Where a robot's harness comes up out of the base gear, something must grip it, so that the base's twist stays below and the shoulder's twist stays above.

Work from the gear's back face, centred on its axis:
- two M4 threads, 5.8 mm deep, lie 46 mm ahead of the axis and 46 mm behind it;
- a cable tube ends here in a flange 68 mm across, whose screw heads stand 5.5 mm high;
- an earth terminal sits 30 mm behind the axis and 33 mm to the left, and must stay reachable;
- the bundle is 21 mm fore and aft by 14 mm across. A split rubber grommet with walls of 3 mm will hold it, 20 to 30 mm above the face.

The load is the pull and twist of fourteen loose leads, reversed at every swing. The inside is greasy but dry. Volume: 3,000 a year.

The grip has to stand over the tube's flange and reach threads on both sides of it, so a strip bent to a hat does the job in one piece. It is 1 mm stainless 304, laser cut and bent on the brake, and needs no coating.

Inside, the hat is 72 mm wide, which leaves 2 mm on each side of the 68 mm flange. It is 24 mm high, within the range for the grommet. The feet have 4.5 mm holes 92 mm apart.

The top has a 27 × 20 mm hole with 5 mm corners: the bundle plus 3 mm of rubber all round. The strip is 30 mm wide, so 5 mm of metal remains on each side of that hole. Its edge is 15 mm from the middle, well short of the earth terminal at 33.

The model, in FreeCAD:

```python
"""Turret bracket. Bridges the cable tube's flange, and parts the base's twist from the shoulder's."""

import math

import FreeCAD as App
import Part
from FreeCAD import Vector

CLEARANCE = {2.5: 2.9, 3: 3.4, 4: 4.5, 5: 5.5, 6: 6.6, 8: 9}
# a strip bent to a hat; foot: from a screw to the strip's end
TURRET_BRACKET = (72, 24, 92, 30, 1, 5.5, 4)  # holds the harness on the back of the base gear


def rounded_polygon(points, radii):
    """A face through the points, each corner rounded by its radius."""
    corners = []
    for i, (point, radius) in enumerate(zip(points, radii)):
        back = (points[i - 1] - point).normalize()
        ahead = (points[(i + 1) % len(points)] - point).normalize()
        angle = back.getAngle(ahead) / 2
        setback = radius / math.tan(angle)
        middle = point + (back + ahead).normalize() * (radius / math.sin(angle) - radius)
        corners.append((point + back * setback, middle, point + ahead * setback))
    edges = []
    for i, (start, middle, stop) in enumerate(corners):
        edges.append(Part.LineSegment(corners[i - 1][2], start).toShape())
        if radii[i]:
            edges.append(Part.Arc(start, middle, stop).toShape())
    return Part.Face(Part.Wire(edges))


HAT_BEND = 1.5  # inside radius
TURRET_HOLE = (27, 20, 5)


def turret_bracket_hole():
    length, width, radius = TURRET_HOLE
    x, y = length / 2, width / 2
    return rounded_polygon([Vector(-x, -y, 0), Vector(x, -y, 0), Vector(x, y, 0), Vector(-x, y, 0)], [radius] * 4)


width, height, span, strip, t, foot, m = TURRET_BRACKET
holes = turret_bracket_hole()

half, end = width / 2, span / 2 + foot
side = [(end, 0), (half, 0), (half, height), (-half, height), (-half, 0), (-end, 0), (-end, t), (-half - t, t), (-half - t, height + t), (half + t, height + t), (half + t, t), (end, t)]
inner, outer = HAT_BEND, HAT_BEND + t
profile = rounded_polygon([Vector(x, -strip / 2, z) for x, z in side], (0, outer, inner, inner, outer, 0, 0, inner, outer, outer, inner, 0))
part = profile.extrude(Vector(0, strip, 0))
for x in (-span / 2, span / 2):
    part = part.cut(Part.makeCylinder(CLEARANCE[m] / 2, t + 2, Vector(x, 0, -1)))
part = part.cut(holes.translated(Vector(0, 0, height)).extrude(Vector(0, 0, t)))

result = part
Part.show(result)
```
